The bed of a bench-top CNC router carries the stock, which is clamped or screwed to it anywhere. It lies on six level cross bars, each 20 mm wide, with centre lines 10, 306, 602, 898, 1,194 and 1,490 mm behind the frame's front edge. A slot along the middle of each bar takes M5 nuts, and a screw may reach 5 mm below the bar's top. The frame is 1,500 mm long, and its side beams leave 1,000 mm between them. Stock weighs up to 500 N and the cutter pushes with 200 N. The top gets cut into and is skimmed flat from time to time, so no metal may lie near it; the whole bed should stay under 20 kg. We need 40 a year.

The bed has to be light, hold screws and survive the cutter. Plywood does all three, and a cutter that runs into it isn't harmed. At 998 x 1,498 mm it leaves 1 mm to each side beam, and at 18 mm thick it weighs about 18 kg.

The bars leave gaps of 276 mm. With 500 N in the middle of a gap, a strip 300 mm wide is stressed to 500 x 276 / 4 / 16,200 = 2.1 MPa, so no thicker board is needed.

Eighteen M5 screws hold it, three to a bar, at the middle and 400 mm to each side. Their counterbores are 10 mm wide and 11 mm deep. The 7 mm left under the heads lets an M5 x 12 reach 5 mm into the slot, and the heads lie 8 mm down, which leaves room for many skims.

The outline and all the counterbored holes are routed from above in one set-up, so the holes match the bars.

CAD program (build123d, mm):

```python
"""Bed, top up. The origin is the middle of its underside, 750 mm behind the frame's front edge; y points to the rear."""

from build123d import *

CLEAR = {4: 4.5, 5: 5.5}
CELL = 20
BEAM_DEEP = 2 * CELL
BLOCK_TOP = 28
HALF = 540  # from the middle to the flange faces of a side beam
LENGTH = {"Y": 1500, "X": 2 * (HALF + BLOCK_TOP), "Z": 300}
CROSS_COUNT = 6
CROSS_Y = [CELL / 2 + k * (LENGTH["Y"] - CELL) / (CROSS_COUNT - 1) for k in range(CROSS_COUNT)]  # one under each row of bed screws
BED_W, BED_L, BED_T = 2 * (HALF - BEAM_DEEP) - 2, LENGTH["Y"] - 2, 18
BED_SCREW_X, BED_SUNK_D, BED_GRIP = (-400, 0, 400), 10, 7  # screwed from above; the heads lie 8 under the top, which leaves room to skim it
BED_SCREWS = [(x, y - LENGTH["Y"] / 2) for y in CROSS_Y for x in BED_SCREW_X]
LOW = (Align.CENTER, Align.CENTER, Align.MIN)

with BuildPart() as bed:
    Box(BED_W, BED_L, BED_T, align=LOW)
    with Locations(*[(x, y, BED_T) for x, y in BED_SCREWS]):
        CounterBoreHole(CLEAR[5] / 2, BED_SUNK_D / 2, BED_T - BED_GRIP)

result = bed.part
```
